In a pipette's tip ejector, this lever passes the thumb's push to a collar with about twice the force. With the origin on the axis of a fixed 12.5 mm tube that passes through the lever, at the height of its pivot, the lever turns on a 2 mm pin at y = 12.4 between lugs 5.4 mm apart; a push bar, 2.8 mm thick from y = -11.8 to -14.6, drives it down 6.4 mm through a slot 8.0 mm wide and 2.2 mm high, crossed by a taller window 5.4 mm wide, and the collar offers flat tops at z = -4.0 on both sides of the tube, beyond x = ±6.6. A toe on the bar reaches under the lever to y = -7.0, with its top at z = -1.7. It starts 2.0 mm above a pad on the collar, meets it after about 3.8 mm and pushes the collar directly for the rest of the stroke. Side rails stand 21.6 mm apart and a shelf lies 3.0 mm above the pivot. The thumb may push with 80 N against a jammed collar, indoors and dry, and 3,000 levers are needed a year.

The tube stands where a plain lever would run, so the lever becomes a ring around it, moulded in PA6-GF30 for stiffness. The nose sits at y = -13.4, inside the bar's thickness, and the collar is pressed at y = 0. The ratio is 25.8 / 12.4 = 2.08.

Two round feet of 2.5 mm radius press the collar, one on each side at x = ±9. Being round, they keep their contact almost under the same point as the lever swings by the first 8.5 degrees or so, so the ratio hardly changes. Then the bar's toe takes over, and the collar runs ahead of the feet while the lever swings on to about 14 degrees.

At 80 N the moment beside the tube is 80 x 13.4 = 1,070 N mm. Two ring sides of 3.7 x 4.2 mm carry it at about 49 MPa, without counting the feet. The nose is a 2 mm cross bar, 7.6 mm wide, on a 5 mm web that passes the window. The ring's bore is longer than it is wide, 15.4 x 13.6 mm, to clear the tube when tilted.

The part in CadQuery (millimetres):

```python
"""Rocker. Doubles the thumb's force until the push bar meets the collar"""

import cadquery as cq

SIDES = (-1, 1)
PLAY = 0.2
PIVOT_Y = 12.4
PIVOT_D = 2
NOSE_Y = -13.4
NOSE_D = 2
NOSE_W = 7.6
ROCKER_T = 4.2
ROCKER_UNDER = 1.5
RING_D = 21
RING_BORE = (15.4, 13.6)
TAIL_W = 5
BUMP_X = 9
BUMP_R = 2.5

rocker = (
    cq.Workplane("XY", origin=(0, 0, -ROCKER_UNDER))
    .ellipse(RING_D / 2, RING_D / 2 - 0.6)
    .extrude(ROCKER_T)
    .moveTo(0, (PIVOT_Y + NOSE_Y) / 2)
    .rect(TAIL_W, PIVOT_Y - NOSE_Y)
    .extrude(ROCKER_T)
    .moveTo(0, 0)
    .slot2D(*RING_BORE, angle=90)
    .cutBlind(ROCKER_T)
)

tail_ends = (
    cq.Workplane("YZ")
    .moveTo(NOSE_Y, 0)
    .circle(ROCKER_UNDER)
    .moveTo(PIVOT_Y, 0)
    .circle(PIVOT_D + PLAY)
    .extrude(TAIL_W / 2, both=True)
)
nose = cq.Workplane("YZ").moveTo(NOSE_Y, 0).circle(NOSE_D / 2).extrude(NOSE_W / 2, both=True)
rocker = rocker.union(tail_ends).union(nose)

for s in SIDES:
    bump = (
        cq.Workplane("YZ", origin=(s * BUMP_X, 0, -ROCKER_UNDER))
        .moveTo(-BUMP_R, 0)
        .threePointArc((0, -BUMP_R), (BUMP_R, 0))
        .close()
        .extrude(1, both=True)
    )
    rocker = rocker.union(bump)

pivot = (
    cq.Workplane("YZ")
    .moveTo(PIVOT_Y, 0)
    .circle((PIVOT_D + PLAY) / 2)
    .extrude(TAIL_W / 2, both=True)
)

result = rocker.cut(pivot)
```
